The first segment of a robotic thumb holds the drive that bends it and carries the outer segment. Positions (x, z) are from the root hinge, x along the thumb, z toward the gripping side. At (0, 0) a 2.5 mm bolt joins it to a carrier 13.8 mm wide. The drive rocks on 3 mm trunnions at (20.3, 10.7), 14.3 mm over their ends; its body is 11.9 mm wide there. Its 10 mm motor lies along z = 10.7 from x = 17 to 47. A hook on the drive, 2 mm wide, passes under a 2.5 mm bolt at (15.8, -2.4). The outer segment's side plates, 14 mm apart inside, turn on two 4 mm steel studs at (36.2, 9.2), put in from inside. A bonded cover closes the gripping side. The trunnions carry 151 N together, the studs about 95 N in a 12 N pinch. Dry rooms; 300 a year.

The drive fills the middle, so the segment is a channel open toward the gripping side, but for a bridge 1.6 mm thick over the motor at the outer end. It is milled from 6061: first the channel in the square block, then the motor's room from the outer end, then both sides. Steel studs turn in it, so it is hard anodised, 25 µm thick, in place of bushes for which the tongues have no room.

At the root the side plates stand 14 mm apart, 0.1 mm clear of the carrier on each side. The channel narrows to 12.1 mm at the trunnions and 10.4 mm round the motor. That leaves two tongues, 1.7 mm thick, which fit between the outer segment's plates. Each stud bears with 48 / (4 × 1.7) = 7 MPa.

The trunnion seats are open at the top, so the complete drive slides in and drops into place. The bolt over its hook then keeps it there. Each seat bears on 1.1 mm. Its walls end 0.92 mm above the trunnion's axis, so they take the screw's pull on 2.42 mm of the 3 mm, which gives 151 / (2 × 1.1 × 2.42) = 28 MPa. Hexagonal recesses in the sides key the bolt heads. The pair at (30.2, 15.6) stays empty, as a bolt there would strike the motor.

The part in build123d (millimetres):

```python
"""Thumb inner segment."""

from math import acos, cos, dist, pi, radians, sin, tan
from build123d import *

RUNNING = 0.03
LEAD_IN = 0.3
HINGE_D = 2.5
HEX_FLATS = 3.6  # the recess round each pin's end
NUT_PLAY = 0.05
THUMB_ROOT = (7.7, 76.1)
THUMB_RISE = 28
OUTER_RISE = 27
THUMB_JOINT, TIE_PIN, WALL_HOLE = (36.2, 9.2), (15.8, -2.4), (30.2, 15.6)
THUMB_INNER_FLOOR = -3.9
THUMB_CEILING = 18.3
THUMB_INSIDE, THUMB_PIN_LENGTH, EAR_GAP, EAR_WIDTH = 14, 16, 10.4, 13.8
EAR = (-1.5, 83.3)
PIVOT_D = 4
THUMB_INNER_ROWS = [(-8, -7.4, 20.2, 8.6, 3.6, 3.7), (42, -4.8, 19.8, 8.6, 3.6, 3.7)]
LIP_WIDTH = 14.4
LIP_BACK = 11.5
LIP_TOP = 11.6
THUMB_FACET, THUMB_FACET_DEPTH = [(-8, 4), (4, 0.6, 20), (16, 0, 40), (28.2, 0.6, 6), (27.6, 24), (-8, 24)], 0.15
THUMB_INNER_COVER = [(-0.9, 22), (-0.9, 18.4), (2.6, 13.4, 4), (0.2, 6), (13, 3.8, 16), (21.6, 8, 10), (27.4, 22)]
THUMB_OUTER_END, THUMB_OUTER_R = (0.3, -4.5), 8.3
TRUNNION_X = 20.3
CRADLE_END = 25
TRUNNION_D = 3
CRADLE_GAP = 12.1
HOOK_ROOM_Z = -5.2


def outline(corners):
    """A face from its corners, each sharp or rounded."""
    points, path = [Vector(c[0], c[1]) for c in corners], []
    for k, corner in enumerate(corners):
        at = points[k]
        if len(corner) == 2:
            path.append([at])
            continue
        back, on = (points[k - 1] - at).normalized(), (points[(k + 1) % len(points)] - at).normalized()
        half = acos(back.dot(on)) / 2
        run, rise = corner[2] / tan(half), corner[2] / sin(half) - corner[2]
        path.append([at + back * run, at + (back + on).normalized() * rise, at + on * run])
    edges = []
    for part, following in zip(path, path[1:] + path[:1]):
        if len(part) == 3:
            edges.append(Edge.make_three_point_arc(*part))
        if (part[-1] - following[0]).length > 1e-6:
            edges.append(Edge.make_line(part[-1], following[0]))
    face = Face(Wire(edges))
    return face if face.normal_at().Z > 0 else -face


def oblong(u0, u1, v0, v1, radius=0):
    return [(u, v, radius) if radius else (u, v) for u, v in ((u0, v0), (u1, v0), (u1, v1), (u0, v1))]


def disc(centre, radius):
    return Pos(*centre) * Face(Wire.make_circle(radius))


def turned(point, angle, about=(0, 0)):
    """A point of a frame that stands at `about`, turned by `angle`."""
    c, s = cos(radians(angle)), sin(radians(angle))
    return about[0] + point[0] * c - point[1] * s, about[1] + point[0] * s + point[1] * c


def hexagon(flats, at=(0, 0), *radius):
    return [(*turned((flats / 2 / cos(pi / 6), 0), 60 * k, at), *radius) for k in range(6)]


def as_face(shape):
    return outline(shape) if isinstance(shape, list) else shape


def along_x(shape, x0, x1, mode=Mode.ADD):
    """Extrudes a (y, z) sketch."""
    return extrude(Plane.YZ.offset(x0) * as_face(shape), x1 - x0, dir=(1, 0, 0), mode=mode)


def along_y(shape, y0, y1, mode=Mode.ADD):
    """Extrudes an (x, z) sketch."""
    return extrude(Plane.XZ.offset(-y0) * as_face(shape), y1 - y0, dir=(0, 1, 0), mode=mode)


def along_z(shape, z0, z1, mode=Mode.ADD):
    """Extrudes an (x, y) sketch."""
    return extrude(Plane.XY.offset(z0) * as_face(shape), z1 - z0, dir=(0, 0, 1), mode=mode)


def across(shape, width=120, mode=Mode.ADD):
    """Extrudes an (x, z) sketch evenly to both sides."""
    return along_y(shape, -width / 2, width / 2, mode)


def both_sides(shape, inside, outside, mode=Mode.ADD):
    """Extrudes an (x, z) sketch on each side, between two widths."""
    along_y(shape, inside / 2, outside / 2, mode)
    along_y(shape, -outside / 2, -inside / 2, mode)


def spun(profile, at=Plane.XY, mode=Mode.ADD):
    """Revolves an (r, z) profile about the plane's normal."""
    return revolve(at * (Plane.XZ * outline(profile)), Axis(at.origin, at.z_dir), mode=mode)


def lead_in(d, at, way):
    """Chamfers the mouth of a bore."""
    spun([(0, 0), (d / 2 + LEAD_IN, 0), (0, d / 2 + LEAD_IN)], Plane(at, z_dir=way), Mode.SUBTRACT)


def pin_hole(at, d, width=0, recess=0):
    """A reamed cross hole, with a lead-in on one side of `width`; `recess` is the width left between the hexagonal recesses at its ends."""
    across(disc(at, d / 2), mode=Mode.SUBTRACT)
    if width:
        lead_in(d, (at[0], width / 2, at[1]), (0, -1, 0))
    if recess:
        both_sides(hexagon(HEX_FLATS, at, 0.55), recess, 30, Mode.SUBTRACT)  # round corners


def even(rows, count, sizes=4):
    """Rows at even steps, on curves that pass through the given ones without overshoot."""
    steps = [dist(a[:sizes], b[:sizes]) for a, b in zip(rows, rows[1:])]
    rates = [[(v - u) / h for u, v in zip(a, b)] for a, b, h in zip(rows, rows[1:], steps)]
    slopes = [rates[0], *([2 * p * q / (p + q) if p * q > 0 else 0 for p, q in zip(a, b)] for a, b in zip(rates, rates[1:])), rates[-1]]
    out = []
    for i in range(count):
        s, k = i * sum(steps) / (count - 1), 0
        while k < len(steps) - 1 and s > steps[k]:
            s, k = s - steps[k], k + 1
        t, h = s / steps[k], steps[k]
        out.append([(1 + 2 * t) * (1 - t) ** 2 * a + t * (1 - t) ** 2 * h * p + t * t * (3 - 2 * t) * b + t * t * (t - 1) * h * q
                    for a, b, p, q in zip(rows[k], rows[k + 1], slopes[k], slopes[k + 1])])
    return out


def limb(rows, wall=0, at=Plane.XY):
    """A finger-shaped solid through limb rows; with `wall`, the room inside it."""
    sections = []
    for z, back, front, half, back_r, front_r in even(rows, 3 * len(rows) - 4) if len(rows) > 2 else rows:
        back, front, half, back_r, front_r = back + wall, front - wall, half - wall, back_r - wall, front_r - wall
        section = outline([(back, -half, back_r), (front, -half, front_r), (front, half, front_r), (back, half, back_r)])
        sections.append((at.offset(z) * section).outer_wire())
    return Solid.make_loft(sections)


def thumb_limb(rows, wall=0):
    return limb(rows, wall, Plane((0, 0, 0), x_dir=(0, 0, 1), z_dir=(1, 0, 0)))


THUMB_EAR = turned((EAR[0] - THUMB_ROOT[0], EAR[1] - THUMB_ROOT[1]), -THUMB_RISE)  # the carrier's ear, seen from the inner segment
THUMB_SCREW_Z = THUMB_EAR[1]


def thumb_channel(floor, width, end):
    """The room inside a thumb segment, open at the top; behind its joint only the side plates are left."""
    along_z(oblong(-20, end, -width / 2, width / 2, 2.1), floor, 30, Mode.SUBTRACT)
    along_z(oblong(-20, -1, -THUMB_INSIDE / 2, THUMB_INSIDE / 2, 2.1), -20, 0, Mode.SUBTRACT)


(x, z), floor, seat = THUMB_JOINT, THUMB_INNER_FLOOR, (TRUNNION_D + NUT_PLAY) / 2
with BuildSketch() as side:
    Circle(6)
    add(outline([(-1.4, -5.8), (4.6, -9), (35, -9), (35, 2), (33.2, 12), (32.5, 22), (0, 22), (0, 0), (-1.4, 0)]))  # the chamfered heel clears the hand's palm
    add(outline([(-5, 22), (-5, 6), *THUMB_INNER_COVER[3:]]), mode=Mode.SUBTRACT)
    add(disc(turned(THUMB_OUTER_END, OUTER_RISE, THUMB_JOINT), THUMB_OUTER_R + 0.9), mode=Mode.SUBTRACT)
with BuildSketch() as lip:  # it backs the cover and seats the drive's trunnions
    add(outline([(LIP_BACK, 0), (CRADLE_END, 0), (CRADLE_END, LIP_TOP), (LIP_BACK, LIP_TOP, 2)]))
    with Locations((TRUNNION_X, THUMB_SCREW_Z + 2)):
        SlotCenterToCenter(4, 2 * seat, rotation=90, mode=Mode.SUBTRACT)
with BuildPart() as segment:
    add(thumb_limb(THUMB_INNER_ROWS))
    across(side.sketch, mode=Mode.INTERSECT)
    both_sides(THUMB_FACET, 2 * (THUMB_INNER_ROWS[0][3] - THUMB_FACET_DEPTH), 30, Mode.SUBTRACT)
    across(lip.sketch, LIP_WIDTH)
    # tongues for the outer segment, and room for the drive and its hook
    across([(25.5, floor), (30.8, floor), (x + 4.6, z + 0.6, 3), (x, z + 4.4, 3), (25.5, z + 4.4)], EAR_WIDTH)
    thumb_channel(floor, THUMB_INSIDE, LIP_BACK)
    thumb_channel(floor, CRADLE_GAP, CRADLE_END)
    along_x(oblong(-EAR_GAP / 2, EAR_GAP / 2, floor, THUMB_CEILING, 2.1), 20, 50, Mode.SUBTRACT)
    along_z(oblong(9, 19, -2.2, 2.2, 2.1), HOOK_ROOM_Z, floor, Mode.SUBTRACT)
    for at in ((0, 0), TIE_PIN, WALL_HOLE):
        pin_hole(at, HINGE_D + RUNNING, recess=THUMB_PIN_LENGTH)
    pin_hole(THUMB_JOINT, PIVOT_D + RUNNING)

result = segment.part
```
